- Job: joins one tubular arm of a cargo quadcopter to its centre frame.
- Datum: the arm's axis, x outward, with x = 0 at the sleeve's inner limit.
- Frame: two 3 mm plates with 44 mm between them. The arm rises outward at 4° to them. At x = 0 its axis is 20 mm above the lower plate's inner face.
- Plate holes, 4.5 mm, measured along the plates from x = 0: lower at 6 and 38, upper at 4 and 36, all 14 mm to each side.
- Arm: tube 30 mm outside, 28 inside, its inner end at x = 60. It has 3.4 mm side holes at x = 82, and a top slot for a 3 mm dowel at x = 64.
- A 16 x 8.4 mm plug must pass through.
- Loads at x = 470: 114 N up in flight, about 660 N down in a hard landing.
- Outdoors, in rain. 400 a year.

The landing load governs. At the dowel, 660 N on a 406 mm lever gives 268 N m. A 36 mm body over a 30.1 mm socket then sees 114 MPa before the dowel hole's own concentration, so I choose 7075.

The sleeve is turned from bar, with a 28 mm through bore for the plug. The tube is bonded 60 mm deep, two diameters, against a shoulder at x = 60.

Two 10 mm flanges, at a pitch of 32 mm, reach both plates with less metal than a solid block. Their seats are milled at 4° to the axis, so flat plates set the arm's rise. Each seat has M4 threads 8.5 mm deep, which stop short of the bore.

Side flats at x = 82 seat the heads of two M3 locking screws, which are short enough to let the plug pass. A pressed dowel at x = 64 sets the tube's rotation.

The model, in FreeCAD:

```python
"""Root sleeve."""

import FreeCAD as App
import Part
from FreeCAD import Vector

LEAD_IN = 0.5
PLATE_GAP = 44
DIHEDRAL = 4
SLEEVE_RISE = 20
TUBE_BORE = 30.1
SLEEVE_D, SLEEVE_L, SLEEVE_BORE, SLEEVE_SOCKET = 36, 120, 28, 60
FLANGE_D, FLANGE_T, FLANGE_W, FLANGE_PITCH = 60, 10, 40, 32
SLEEVE_SCREW_Y, LOWER_SCREW_X, UPPER_SCREW_X = 14, 6, 4
M4_THREAD, M4_DRILL = 8.5, 11.5
ROOT_SCREW_X, ROOT_FLATS, ROOT_FLAT_L, ROOT_FLAT_R = 82, 35, 23, 6.5  # a short screw from each side leaves the bore to the leads
KEY_L = 6
KEY_HOLE = 2.98
KEY_AT = 4
TUBE_START = SLEEVE_L - SLEEVE_SOCKET
X, Y, Z = Vector(1, 0, 0), Vector(0, 1, 0), Vector(0, 0, 1)
FLIP = App.Placement(Vector(), App.Rotation(X, 180))
LEVEL = App.Placement(Vector(), App.Rotation(Y, DIHEDRAL))  # the plates' directions, seen from an arm
SIDES = (-1, 1)


def pos(x, y, z):
    return App.Placement(Vector(x, y, z), App.Rotation())


def sleeve_screws(first):
    return [(first + k * FLANGE_PITCH, s * SLEEVE_SCREW_Y) for k in (0, 1) for s in SIDES]


def turned(points, axis):
    """A turned piece from the points of its half section."""
    section = Part.Face(Part.makePolygon(points + points[:1]))
    return section.revolve(Vector(), axis, 360)


def blind_thread(size, thread, drilled):
    """A tapped hole from z = 0 toward -z, with the rest of its core hole."""
    core = {3: 2.5, 4: 3.3}[size] / 2
    section = [(0, 0), (size / 2, 0), (size / 2, -thread), (core, -thread), (core, -drilled), (0, -drilled - 0.6 * core)]
    return turned([Vector(r, 0, z) for r, z in section], Z)


SLEEVE_SEATS = (LEVEL * pos(0, 0, -SLEEVE_RISE), LEVEL * pos(0, 0, PLATE_GAP - SLEEVE_RISE))
SLEEVE_HOLES = [SLEEVE_SEATS[0] * pos(x, y, 0) * FLIP for x, y in sleeve_screws(LOWER_SCREW_X)] + [SLEEVE_SEATS[1] * pos(x, y, 0) for x, y in sleeve_screws(UPPER_SCREW_X)]

body, flange, bore, socket = SLEEVE_D / 2, FLANGE_D / 2, SLEEVE_BORE / 2, TUBE_BORE / 2
outside = [(0, 0), (0, body), (SLEEVE_L - 1, body), (SLEEVE_L, body - 1), (SLEEVE_L, 0)]
inside = [(0, 0), (0, bore + LEAD_IN), (LEAD_IN, bore), (TUBE_START, bore), (TUBE_START, socket), (SLEEVE_L - LEAD_IN, socket), (SLEEVE_L, socket + LEAD_IN), (SLEEVE_L, 0)]

flanges = Part.makeCylinder(flange, FLANGE_T, Vector(), X).fuse(Part.makeCylinder(flange, FLANGE_T, Vector(FLANGE_PITCH, 0, 0), X))
# the seats for the plates give the arm its dihedral
between_plates = Part.makeBox(SLEEVE_L, FLANGE_W, PLATE_GAP, Vector(-SLEEVE_L / 2, -FLANGE_W / 2, 0))
flanges = flanges.common(between_plates.transformed(SLEEVE_SEATS[0].toMatrix()))
sleeve = flanges.fuse(turned([Vector(x, r, 0) for x, r in outside], X)).removeSplitter()
sleeve = sleeve.cut(turned([Vector(x, r, 0) for x, r in inside], X))

for s in SIDES:
    # flats for the root screws' heads
    corner = Vector(ROOT_SCREW_X - ROOT_FLAT_L / 2, s * (ROOT_FLATS + ROOT_FLAT_L) / 2 - ROOT_FLAT_L / 2, -SLEEVE_D)
    flat = Part.makeBox(ROOT_FLAT_L, ROOT_FLAT_L, 2 * SLEEVE_D, corner)
    flat = flat.makeFillet(ROOT_FLAT_R, [e for e in flat.Edges if abs(e.CenterOfMass.z) < 0.001])
    sleeve = sleeve.cut(flat.transformed(LEVEL.toMatrix()))

for s in SIDES:
    sleeve = sleeve.cut(Part.makeCylinder(3 / 2, KEY_L, Vector(ROOT_SCREW_X, s * ROOT_FLATS / 2, 0), Vector(0, -s, 0)))
sleeve = sleeve.cut(Part.makeCylinder(KEY_HOLE / 2, 2 * KEY_L, Vector(TUBE_START + KEY_AT, 0, SLEEVE_D / 2 - KEY_L)))

thread = blind_thread(4, M4_THREAD, M4_DRILL)
for hole in SLEEVE_HOLES:
    sleeve = sleeve.cut(thread.transformed(hole.toMatrix()))

result = sleeve.removeSplitter()
Part.show(result)
```
